A C-shaped beam slides through a carriage. This side part guides it and holds one end of its belt drive. Datum: the C's centre; angles rise from -x toward +z; y from the C's mid-plane.

- Carriage casting ends at y = 98: M10 at (-1075, 126), (-1202, 135), (-1202, -115), (-1182, -240), (-1156, -358), (-1118, -455), (-1076, -556), (-965, -499); 8 mm dowels at (-1140, 134), (-1020, -528).
- Eight rollers on eccentric M10 studs 29 mm long, alternately at radius 980.3 and 971.7: 4.8°, 2.4°, 0°, -2.4°, -19.4°, -21.8°, -24.2°, -26.6°. Up to 3.1 kN each; adjusted from outside.
- Drive shaft at radius 1,125, -10.5°: 52 mm bearing, y = 100 to 115.
- From that shaft: idler bolts M8 74.4 inward, 82.1 to each side; gearbox bolts M8 22 inward and 36 outward, 72 to each side.
- Signal lamp and wiring at (-1108, 33); M6 post for the cables on the inner face at (-1172, -26).
- Covers at y = 128, at radius 1,228 and, at the ends, 2 mm inside 8° and -29°.
- Hub behind the casting: 210 mm across, centred on the x axis, from x = -1215 outward.
- 300 a year.

Apart from the outer cover, which is screwed to the edge, all the interfaces lie in parallel planes, so this is a flat plate: 30 mm S235, plasma-cut, then drilled and milled. The two dowels place it, and eight M10 with sunk heads clamp it.

Each roller stud passes a 10.1 mm hole with a 16 mm land. The nut clamps the stud's shoulder against the inner face, which carries the roller's overhang. From outside, a 25 mm pocket 14 mm deep takes the nut. The stud's end stays 1 mm below the surface, so it can be turned and locked with the C in place and the cover still lies flat.

The bearing seat is bored to 52.02 mm from the inner face and ends at a 46 mm shoulder. It is milled in the same clamping as the dowel holes, so that the shaft lines up with its bearing at the other end. A 90 mm opening clears the lamp and its wiring. A window outside the lower rollers takes out about 4.6 kg.

The covers and the cable post are screwed straight into the plate. It is tapped M5, 10 mm deep, in the outer face at radius 1,003 and 7.2°, -10.8° and -27.8°; M5, 11 mm deep, in mid-thickness of the edge, at -8.5° on the outer edge and at radius 1,140 on the upper end; and M6, 11.5 mm deep, in the inner face at (-1172, -26).

The part in CadQuery (millimetres):

```python
"""Near carrier. It lies on the -y side of the C: y = 98 to 128 in the brief is -98 to -128 here."""

import math
import cadquery as cq

PITCH = {3: 0.5, 4: 0.7, 5: 0.8, 6: 1, 8: 1.25, 10: 1.5, 12: 1.75}
CLEARANCE = {3: 3.4, 4: 4.5, 5: 5.5, 6: 6.6, 8: 9, 10: 11, 12: 13.5}
COUNTERBORE = {3: 6.5, 4: 8.5, 5: 9.5, 6: 11.5, 8: 15, 10: 18, 12: 20}
FIXTURE_D = 7
DOWEL_SLIP = 8.02
CARRIAGE_R, CARRIAGE_ARC, CARRIAGE_FACE = (957, 1230), (-29, 8), 1215
CARRIER_Y, CARRIAGE_COVER_T, WRAPPER_T = (98, 128), 3, 2
CARRIER_SPOTS = [(-1075, 126), (-1202, 135), (-1202, -115), (-1182, -240), (-1156, -358), (-1118, -455), (-1076, -556), (-965, -499)]
CARRIER_FIXTURE = [(-1030, 80), (-1180, 90), (-1180, -70), (-1010, -100), (-950, -290), (-1020, -505)]
ROLLER_REACH = 20.7
ROLLER_GRIP, ROLLER_BORE, ROLLER_POCKET = 16, 10.1, 25  # the eccentric is set and locked from outside with the C in place
ROLLER_ANGLES = (4.8, 2.4, 0, -2.4, -19.4, -21.8, -24.2, -26.6)
DRIVE_R = 1125
DRIVE_ANGLE = -10.5
DRIVE_D = 100
IDLER_D = 60
DRIVE_SEAT = 52.02
DRIVE_SHOULDER = 46
DRIVE_SEAT_END = 115.2
AXLE_THROW = 2
LAMP_AT = (-1108, 33)
C_R = (935, 1017)
TRACK_R = (951, 1001)
BELT_T = 4.5
BELT_BACK = 2


def on_arc(radius, angle, rise=0.0):
    """x and z of a place on the C or the carriage, moved by rise square to its radius."""
    a = math.radians(angle)
    return -radius * math.cos(a) + rise * math.sin(a), radius * math.sin(a) + rise * math.cos(a)


def middle(span):
    return sum(span) / 2


def tapped_hole(size, length, grip):
    """Blind with the tap drill's run-out. The origin lies under the screw's head, z points out."""
    r, pitch = size / 2, PITCH[size]
    core, tapped, drilled = r - pitch / 2, -length - 1.5 * pitch, -length - 3.5 * pitch
    profile = [(0, 0.5 - grip), (r, 0.5 - grip), (r, tapped), (core, tapped), (core, drilled), (0, drilled - 0.6 * core)]
    return cq.Workplane("XZ").polyline(profile).close().revolve(360, (0, 0), (0, 1)).val()


IDLER_V = (DRIVE_D + IDLER_D) / 2 + BELT_BACK + 0.1
IDLER_U = math.sqrt((C_R[1] + BELT_T + 0.3 + IDLER_D / 2) ** 2 - IDLER_V ** 2) - DRIVE_R

CARRIER_DOWELS = [(-1140, 134), (-1020, -528)]
ROLLER_STUDS = [on_arc(TRACK_R[0] + ROLLER_REACH if k % 2 else TRACK_R[1] - ROLLER_REACH, a) for k, a in enumerate(ROLLER_ANGLES)]
AXLE_BOLTS = [on_arc(DRIVE_R + IDLER_U + AXLE_THROW, DRIVE_ANGLE, v) for v in (-IDLER_V, IDLER_V)]
GEARBOX_BOLTS = [on_arc(DRIVE_R + u, DRIVE_ANGLE, v) for u in (-22, 36) for v in (-72, 72)]
CARRIAGE_COVER_SCREWS = [on_arc(1003, a) for a in (7.2, -10.8, -27.8)]
CARRIAGE_POST = (-1172, -26)

thickness = CARRIER_Y[1] - CARRIER_Y[0]
inner = cq.Workplane("XZ", origin=(0, -CARRIER_Y[0], 0))
outer = cq.Workplane("XZ", origin=(0, -CARRIER_Y[1], 0))

# The rolled back runs into a short flat at each end
low, high = CARRIAGE_ARC
inset, flat = WRAPPER_T + 0.02, 0.8
back = CARRIAGE_R[1] - inset
corner = (back - inset * math.sin(math.radians(flat))) / math.cos(math.radians(flat))
start = on_arc(CARRIAGE_R[0], high, -inset)

part = (
    inner.moveTo(*start)
    .lineTo(*on_arc(corner, high, -inset))
    .lineTo(*on_arc(back, high - flat))
    .threePointArc(on_arc(back, middle(CARRIAGE_ARC)), on_arc(back, low + flat))
    .lineTo(*on_arc(corner, low, inset))
    .lineTo(*on_arc(CARRIAGE_R[0], low, inset))
    .threePointArc(on_arc(CARRIAGE_R[0], middle(CARRIAGE_ARC)), start)
    .close()
    .extrude(thickness)
    .edges("|Y").edges(">Z or <Z").fillet(2 * WRAPPER_T - inset)
)

# Pockets
u0, u1 = -CARRIAGE_R[1] - 20, 2 - CARRIAGE_FACE
notch = (
    cq.Workplane("XZ", origin=(0, -CARRIER_Y[0], 0))
    .center((u0 + u1) / 2, 0)
    .rect(u1 - u0, 104)
    .extrude(thickness)
    .edges("|Y").fillet(12)
)
opening = (
    cq.Workplane("XZ", origin=(0, -CARRIER_Y[0], 0))
    .polyline([on_arc(r, a) for r, a in ((1030, -17.5), (1170, -17.5), (1170, -25), (1030, -25))])
    .close()
    .extrude(thickness)
    .edges("|Y").fillet(20)
)
drive_seat = (
    cq.Workplane("XZ", origin=(0, -CARRIER_Y[0], 0))
    .pushPoints([on_arc(DRIVE_R, DRIVE_ANGLE)])
    .circle(DRIVE_SEAT / 2)
    .extrude(DRIVE_SEAT_END - CARRIER_Y[0])
)
part = part.cut(notch).cut(opening).cut(drive_seat)

# Holes from the outer face
part = (
    part.copyWorkplane(outer)
    .pushPoints([LAMP_AT]).hole(90)
    .pushPoints([on_arc(DRIVE_R, DRIVE_ANGLE)]).hole(DRIVE_SHOULDER)
    .pushPoints(CARRIER_FIXTURE).hole(FIXTURE_D)
    .pushPoints(CARRIER_SPOTS).cboreHole(CLEARANCE[10], COUNTERBORE[10], 11)
    .pushPoints(AXLE_BOLTS + GEARBOX_BOLTS).cboreHole(CLEARANCE[8], COUNTERBORE[8], 10)
    .pushPoints(CARRIER_DOWELS).hole(DOWEL_SLIP)
    .pushPoints(ROLLER_STUDS).cboreHole(ROLLER_BORE, ROLLER_POCKET, thickness - ROLLER_GRIP)
)

# Tapped holes for the wrapper, in the back and in the upper end
wrapper_screw = tapped_hole(5, 12, WRAPPER_T)
y = -middle(CARRIER_Y)
for (x, z), (out_x, out_z) in [
    (on_arc(CARRIAGE_R[1], -8.5), on_arc(1, -8.5)),
    (on_arc(1140, high), on_arc(0, high, 1)),
]:
    place = cq.Plane(origin=(x, y, z), xDir=(0, 1, 0), normal=(out_x, 0, out_z))
    part = part.cut(wrapper_screw.moved(cq.Location(place)))

# Tapped holes for the cover
cover_screw = tapped_hole(5, 12, CARRIAGE_COVER_T)
for x, z in CARRIAGE_COVER_SCREWS:
    place = cq.Plane(origin=(x, -CARRIER_Y[1] - CARRIAGE_COVER_T, z), xDir=(1, 0, 0), normal=(0, -1, 0))
    part = part.cut(cover_screw.moved(cq.Location(place)))

# Tapped hole for the post, from the inner face
place = cq.Plane(origin=(CARRIAGE_POST[0], -CARRIER_Y[0], CARRIAGE_POST[1]), xDir=(1, 0, 0), normal=(0, 1, 0))
part = part.cut(tapped_hole(6, 10, 0).moved(cq.Location(place)))

result = part
```
